This pivot lets the tow cradle of an underwater body roll 30° each way, and it alone takes the forward pull of the cable.

Zero is the inner face of the cradle's end plate; distances run aft. The end plate is 19 thick with a 25 mm hole, and the pivot turns with it. A fixed tongue stands from 21.5 to 40.5, with bronze bushes bored 25.2 whose flanges stand 2 proud of each face. Behind it come a loose thrust collar, 8 thick and bored 18.1, and an M18 × 1.5 castle nut, 21 high, with a 4 mm split pin. The bushes must keep 1 mm of end play however hard the nut is tightened.

Worst loads, from a cable snatch: 11.8 kN across the pivot with the cable upright, turning into 18 kN along it as the cable leans forward. Sea water. One a year.

Bending beside the end plate sets the diameter. From the plate's face to the tongue's middle is 12 mm: 11.8 kN × 12 / 1,523 mm³ = 93 MPa. With up to 37 MPa of axial pull the worst lean reaches 100 MPa, which suits stainless steel 316.

The journal is turned to 24.94, for 0.26 mm of play in the bushes. A 33 mm head bears on the plate's inner face, and the pin is welded in.

A shoulder at 43 mm stops the collar 0.5 mm short of the aft flange. With 0.5 at the front flange that makes the 1 mm of play, and the nut can be drawn up hard without pinching the bushes.

A plain 18 mm spigot centres the collar. Behind it a relief 15.9 across lets the thread run out; at 18 kN it carries 91 MPa. The split pin's hole is at 69 mm, in the nut's slots.

The model, in FreeCAD:

```python
"""Side pin. The aft one; its washer takes the forward pull."""

import FreeCAD as App
import Part
from FreeCAD import Vector

PIN_D = 25
PIN_PLAY = 0.06
PIN_HEAD = 6
PIN_THREAD = 18
PIN_PITCH = 1.5
PIN_SPIGOT = 5.5
PIN_RELIEF = 3
PIN_EDGE = 0.3
THRUST_T = 8
BUSH_FLANGE = 2
END_PLAY = 0.5
END_T = 19
TONGUE_T = 19
THRUST_GAP = BUSH_FLANGE + END_PLAY
CASTLE_NUT = 15
CASTLE_H = 21
SPLIT_PIN = 4


def turned(profile):
    points = [Vector(x, 0, z) for x, z in profile]
    face = Part.Face(Part.makePolygon(points + points[:1]))
    return face.revolve(Vector(0, 0, 0), Vector(0, 0, 1), 360)


PIN_R, SIDE_GRIP = (PIN_D - PIN_PLAY) / 2, END_T + TONGUE_T + 2 * THRUST_GAP
SPLIT_PIN_Z = SIDE_GRIP + THRUST_T + (CASTLE_NUT + CASTLE_H) / 2
HEAD_PROFILE = [(0, -PIN_HEAD), (PIN_D / 2 + 3, -PIN_HEAD), (PIN_D / 2 + 4, 1 - PIN_HEAD), (PIN_D / 2 + 4, 0), (PIN_R, 0)]


def side_pin_profile():
    """From under the head. A plain spigot centres the washer, which meets the shoulder while the bushes still have 1 of end play."""
    major, relief, end = PIN_THREAD / 2, PIN_THREAD / 2 - 0.7 * PIN_PITCH, round(SPLIT_PIN_Z) + 7
    spigot, start = SIDE_GRIP + PIN_SPIGOT, SIDE_GRIP + PIN_SPIGOT + PIN_RELIEF
    shoulder = [(PIN_R, SIDE_GRIP - PIN_EDGE), (PIN_R - PIN_EDGE, SIDE_GRIP), (major, SIDE_GRIP)]
    return [*HEAD_PROFILE, *shoulder, (major, spigot), (relief, spigot), (relief, start), (major, start), (major, end - 1.5), (major - 1.5, end), (0, end)]


pin = turned(side_pin_profile())
split_pin_hole = Part.makeCylinder(SPLIT_PIN / 2, 2 * PIN_THREAD, Vector(0, PIN_THREAD, SPLIT_PIN_Z), Vector(0, -1, 0))

result = pin.cut(split_pin_hole)
Part.show(result)
```
